- Stiff core under the soft armrest pad of a wheelchair; the pad is glued over it.
- Pad: 308 × 50 mm, 20 mm high. The plate must be hidden in its underside.
- Armrest bar: 20 mm wide, flat on top. The pad's centre line lies 6 mm outboard of the bar's.
- Two M4 screws come up through the bar's centre line, 58 mm ahead of and 57 mm behind the pad's middle. They reach 4 mm above the bar.
- The same piece should serve the left and the right armrest.
- Load: 400 N down, at worst on the pad's outer edge.
- 400 a year, indoors.

The screws can only be reached from below, so the plate itself must hold the thread. I take 4 mm 6061, as thick as the screws reach, and tap it M4.

Because the pad is offset outboard, the screw line falls 6 mm to one side of the plate on the left armrest and to the other on the right. Four holes, two in each row, make one plate fit both.

The outline is 268 × 28 mm, which leaves soft foam all round. But for the four holes the plate is solid, and weighs 80 g. If only 40 mm of its length carries 400 N on the pad's edge, it bends at the bar's edge with 400 × 21 / 107 = 79 MPa, under a third of the yield of about 275 MPa. With the load beside a screw, the unused hole takes 4 mm of that length, but lies 2 mm nearer the load: 400 × 19 / 96 = 79 MPa again.

Three slots 19 mm wide, with a web between them at each screw, would save 42 g, but the rails beside them are too weak. They are 4.5 mm wide, and the outer one must bring a load midway between the screws to the webs: even held fast at both ends of its 79 mm, it bends with 400 × 79 / 8 / 12 = 329 MPa, over the yield, and the pad's overhang twists it besides. So I leave the slots out. All of the plate is flat, so it is laser cut, with the holes finished in a jig.

The part in CadQuery (millimetres):

```python
"""Pad plate."""

import cadquery as cq

SIDES = (-1, 1)
PAD_U = (-381, -73)
PAD_W = 50
PAD_OFFSET = 6
PAD_SCREWS = (-285, -170)


def slab(width, length, thick, radius):
    return (
        cq.Workplane("XY")
        .box(width, length, thick, centered=(True, True, False))
        .edges("|Z")
        .fillet(radius)
    )


PAD_L, PAD_MID, PAD_PLATE_T = PAD_U[1] - PAD_U[0], sum(PAD_U) / 2, 4

plate = (
    slab(PAD_L - 40, PAD_W - 22, PAD_PLATE_T, 6)
    .faces(">Z")
    .workplane(origin=(0, 0, 0))
    .pushPoints([(u - PAD_MID, s * PAD_OFFSET) for u in PAD_SCREWS for s in SIDES])
    .hole(2 * 2)  # either row suits the side it is on
)

result = plate
```
